This is the turning top of a classroom robot, which carries a tilting phone holder. Sizes in mm from the pan axis (x along the hinge, y back); z from the floor.
1. It turns in an 84.4 opening, flush with the deck at z 67.
2. It stands on a gear's face at z 59, with 2.5 holes at (±20, ±20) reached from below. Round each hole the face has a recess 5.1 wide and 0.6 deep.
3. The hinge pin, ISO 2338 3 x 60, turns at z 77.5. Two caps cover its ends; each has pilot holes at x ±30, y ±7.6, open below, in 4.6 bosses that reach down to z 66.4.
4. The holder's foot is 44 wide, its back 10 from the pin. It must stop lying flat back, and 20 degrees forward, where tabs at x ±20.3 to ±22 reach 12.1 from the pin.
5. A toothed sector of 14.5 radius, x 15 to 19.5, dips through to a pinion.
6. The tilt gearbox below, top at z 64.2, x 0.5 to 13, must be held down.
7. Loads: 50 N by hand, 33 N from the sector. 1,000 a year.

Nearly everything here is a seat or an opening, so one ABS moulding replaces a handful of brackets. The disc is 83 mm across and 2 mm thick, with a 3.5 mm skirt that stiffens its rim.

The pin lies in two saddles that open upward. The holder is laid in from above, and the caps then shut the pin in. The horns behind its ends stand 61 mm apart, 0.5 mm from each end of a pin of just 60 mm. An ISO 2338 pin of this length may be 0.75 mm longer, and still drops in with 0.25 mm to spare. With only 0.15 mm at each end, such a pin would be 0.45 mm too long. Under each saddle a prop stands on the gear, so the hand's 50 N does not bend the thin deck; four screw bosses stand there too.

The stops cost no extra pieces. A pad 0.5 mm high meets the folded foot, and the tabs run in slots whose ends slope at 20 degrees, so they meet face to face. The slots are 4.3 mm wide for 1.7 mm tabs, which always find their way in.

Two pads underneath hold down the gearbox's end plates. A 7 x 25 mm window passes the sector.

CAD program (CadQuery, mm):

```python
"""Turntable."""

import math
import cadquery as cq

TILT_Z = 77.5
TILT_RANGE = (-90, 20)
DECK_Z = 67
THIN_WALL = 2
RIB = 1.6
DRAFT = 0.75
SHUT_OFF = 3.5
SMALL_PILOT = 1.7
SMALL_CLEAR = 2.5
SMALL_BOSS = 5
MODULE = 1
PINION_SHIFT = 0.3
PINION_TEETH, SECTOR_TEETH = 11, 27
TILT_CENTRES = MODULE * ((PINION_TEETH + SECTOR_TEETH) / 2 + PINION_SHIFT)
MOTOR_WIDE = 12
GEARBOX_1000 = 12.5
PINION_SEAT = 2
TABLE_R = 41.5
TABLE_SKIRT = 3.5
PAN_GEAR_Z = 57
TABLE_SCREWS = [(20, -20), (20, 20)]
SPIGOT = 0.6
CHEEK_SCREWS, POST_X = [(30, -7.6), (30, 7.6)], (26.6, 29)
SECTOR_X = (15, 19.5)
SECTOR_WINDOW = (13.3, 20.3, 12.5)
TILT_MOTOR_X, TILT_MOTOR_Z = SECTOR_X[0] - PINION_SEAT, TILT_Z - TILT_CENTRES
PIN_D = 3
PIN_LENGTH = 60
STOP_X, STOP_R, TROUGH = 20.3, 12.1, 0.8  # the tabs under both ends of the foot, which run in slots of the turntable and pass over the tilt pinion's teeth
STOP_PLAY = 1.3  # beside a tab, so that it finds its slot wherever the foot lies between the caps
FOOT_HALF = 22
FOOT_R = 10
FOOT_TOP = 11.5


def both(points):
    """The points and their mirror images across the centre plane."""
    return [(side * x, y) for x, y in points for side in (1, -1)]


def boss(points, d, tip, root, draft=DRAFT):
    """Round bosses or cored pockets: d across at the tip, with draft toward the root."""
    root_r = d / 2 + abs(tip - root) * math.tan(math.radians(draft))
    return cq.Workplane("XY", origin=(0, 0, root)).pushPoints(points).circle(root_r).extrude(tip - root, taper=draft)


def pilots(points, d, mouth, floor, draft=0.6):
    """Cored holes for tapping screws: d across at 4 from the mouth."""
    return boss(points, d + 2 * (4 - abs(floor - mouth)) * math.tan(math.radians(draft)), floor, mouth, draft)


def rib(xs, ys, tip, root, draft=DRAFT):
    """A rib, block or cored pocket: xs by ys at the root, with draft toward the tip."""
    return (
        cq.Workplane("XY", origin=(sum(xs) / 2, sum(ys) / 2, root))
        .rect(xs[1] - xs[0], ys[1] - ys[0])
        .extrude(tip - root, taper=draft)
    )


def across(points, xs):
    """An outline of (y, z) points drawn out along x."""
    return cq.Workplane("YZ", origin=(xs[0], 0, 0)).polyline(points).close().extrude(xs[1] - xs[0])


def saddle(y, z, d, xs, draft=1.2):
    """A half-round seat along x that opens upward with draft."""
    mouth = d / 2 + 14 * math.tan(math.radians(draft))
    return (
        cq.Workplane("YZ", origin=(xs[0], 0, 0))
        .moveTo(y + d / 2, z)
        .threePointArc((y, z - d / 2), (y - d / 2, z))
        .lineTo(y - mouth, z + 14)
        .lineTo(y + mouth, z + 14)
        .close()
        .extrude(xs[1] - xs[0])
    )


def hinge_post():
    """The saddle in which the left end of the hinge pin turns, and a buttress whose horn stands behind that end."""
    top, end = TILT_Z + 0.8, PIN_LENGTH / 2 + 0.5  # the pin may be 0.75 longer than its nominal length
    return (
        rib(POST_X, (-5, 5), top, DECK_Z - 0.5)
        .intersect(across([(-4.6, DECK_Z - 1), (4.6, DECK_Z - 1), (3.3, top), (-3.3, top)], (0, TABLE_R)))
        .union(rib((POST_X[1] - 1, end + 1.9), (-1, 1), top, DECK_Z - 0.5))
        .cut(saddle(0, TILT_Z + 0.05, PIN_D + 0.2, (POST_X[0] - 1, end), draft=SHUT_OFF))
    )


def stop_slot():
    """The way of the left stop tab through the turntable: its rear end is the tilt's forward stop. A shallow trough runs on ahead of it."""
    floor, underside = DECK_Z - TROUGH, DECK_Z - THIN_WALL - 0.1
    ahead = -math.sqrt((STOP_R + 0.4) ** 2 - (TILT_Z - DECK_Z) ** 2)

    def end(z):
        return (TILT_Z - z) * math.tan(math.radians(TILT_RANGE[1]))

    return across(
        [
            (-SECTOR_WINDOW[2], floor),
            (ahead, floor),
            (ahead, underside),
            (end(underside), underside),
            (end(DECK_Z + 1), DECK_Z + 1),
            (-SECTOR_WINDOW[2], DECK_Z + 1),
        ],
        (STOP_X - STOP_PLAY, FOOT_HALF + STOP_PLAY),
    )


def make_turntable():
    underside, web = DECK_Z - THIN_WALL, PAN_GEAR_Z + THIN_WALL
    table = (
        cq.Workplane("XZ")
        .polyline([
            (0, underside),
            (TABLE_R - 1.9, underside),
            (TABLE_R - 1.8, DECK_Z - TABLE_SKIRT),
            (TABLE_R, DECK_Z - TABLE_SKIRT),
            (TABLE_R - 0.05, DECK_Z - 0.4),
            (TABLE_R - 0.45, DECK_Z),
            (0, DECK_Z),
        ])
        .close()
        .revolve(360, (0, 0, 0), (0, 1, 0))
    )

    post = hinge_post()
    prop = rib((POST_X[0] - 0.6, POST_X[1] + 1), (-RIB / 2, RIB / 2), web, underside + 0.5)  # under each post a prop stands on the pan gear
    for shape in (post, prop):
        table = table.union(shape).union(shape.mirror("YZ"))
    table = table.union(boss(both(TABLE_SCREWS), SMALL_BOSS, web - SPIGOT, underside + 0.5))
    for x in (TILT_MOTOR_X - 1, TILT_MOTOR_X - GEARBOX_1000 + 0.5):  # pads that keep the end plates of the tilt gearbox down
        table = table.union(rib((x - 1, x + 1), (-4.5, 4.5), TILT_MOTOR_Z + MOTOR_WIDE / 2, underside + 0.5))
    table = table.union(rib((-12, 12), (FOOT_TOP - 4, FOOT_TOP - 0.5), TILT_Z - FOOT_R, DECK_Z - 0.5))  # the folded holder lies on this pad, the tilt's stop at -90 degrees, where its drive finds its zero

    window = (
        cq.Workplane("XY", origin=(sum(SECTOR_WINDOW[:2]) / 2, 0, DECK_Z))
        .rect(SECTOR_WINDOW[1] - SECTOR_WINDOW[0], 2 * SECTOR_WINDOW[2])
        .extrude(-THIN_WALL)
    )
    slot = stop_slot()
    return (
        table.cut(window)
        .cut(slot)
        .cut(slot.mirror("YZ"))
        .cut(boss(both(CHEEK_SCREWS), SMALL_BOSS - 0.3, DECK_Z - SPIGOT - 0.05, DECK_Z + 0.1, draft=15))
        .copyWorkplane(cq.Workplane("XY", origin=(0, 0, DECK_Z)))
        .pushPoints(both(CHEEK_SCREWS))
        .hole(SMALL_CLEAR, THIN_WALL)
        .cut(pilots(both(TABLE_SCREWS), SMALL_PILOT, web - SPIGOT, underside + 0.5))
    )


result = make_turntable()
```
